Each track wheel of a small mower sits in a fork between two 4 mm steel plates. A spacer on either side of the wheel holds its bearings in the middle and passes the clamping force of the axle screws to the plates.

- Fork: 110 mm between the plates. The complete set must go in with 0.4 mm of play.
- In the middle: two bearings 12 mm wide, 18 mm apart. Inner rings are 17 mm in bore and 24.4 mm outside; only these may be touched.
- The wheel's bore beside the bearings is 34 mm.
- Axle: 16.98 mm, ending 7 mm short of the plate. A 16.9 mm locating spigot comes 6 mm in through the plate to meet it.
- The plates have tensioning slots 17.5 mm wide, which the spacer must bridge.
- Clamping force: about 25 kN. Plate steel yields at 235 MPa.
- Wet and dirty; 6,000 a year.

The length follows from the fork: (110 - 0.4 - 24 - 18) / 2 = 33.8 mm. The 24 mm body stays within the bearing's inner ring and stands clear of the wheel. A 17 mm bore takes both the axle and the spigot, so it lines the two up.

The slot decides the other end. A plain 24 mm end would rest on only 73 mm² beside it, and 25 kN would press with 340 MPa and dent the plate. A flange 32 mm across and 4 mm thick, with a 1 mm chamfer, rests on 213 mm², or 117 MPa. The chamfer also leads the set into its fork.

At 6,000 a year, cutting time matters, and nothing is welded here. Free-cutting 11SMnPb30 bar, turned and zinc-plated, suits both.

The model, in CadQuery:

```python
"""Axle spacer. Rides on the axle's end; its flange, at z = 0, is chamfered to lead into the fork."""

import cadquery as cq

plate = 4  # side plates, beams and brackets; the inside bend radius is one thickness throughout
frame_y = 318  # outer face of a side plate
beam_y = 432
shelf_w = beam_y - frame_y
bearing_bore = 17
bearing_w = 12
wheel_room = shelf_w - plate
bearing_gap, fork_play = 18, 0.4  # the play lets a wheel into its fork, and the axle bolts take it up
spacer_l, spacer_d = (wheel_room - fork_play - 2 * bearing_w - bearing_gap) / 2, 24
spacer_flange_d, spacer_flange_t = 32, 4  # bridges the tensioning slot


def turned(profile):
    """A piece of revolution about z, from its (radius, z) corners."""
    return cq.Workplane("XZ").polyline(profile).close().revolve(360, (0, 0, 0), (0, 1, 0))


b, r, f = bearing_bore / 2, spacer_d / 2, spacer_flange_d / 2

result = turned([(b + 0.5, 0), (f - 1, 0), (f, 1), (f, spacer_flange_t), (r, spacer_flange_t), (r, spacer_l), (b + 0.5, spacer_l), (b, spacer_l - 0.5), (b, 0.5)])
```
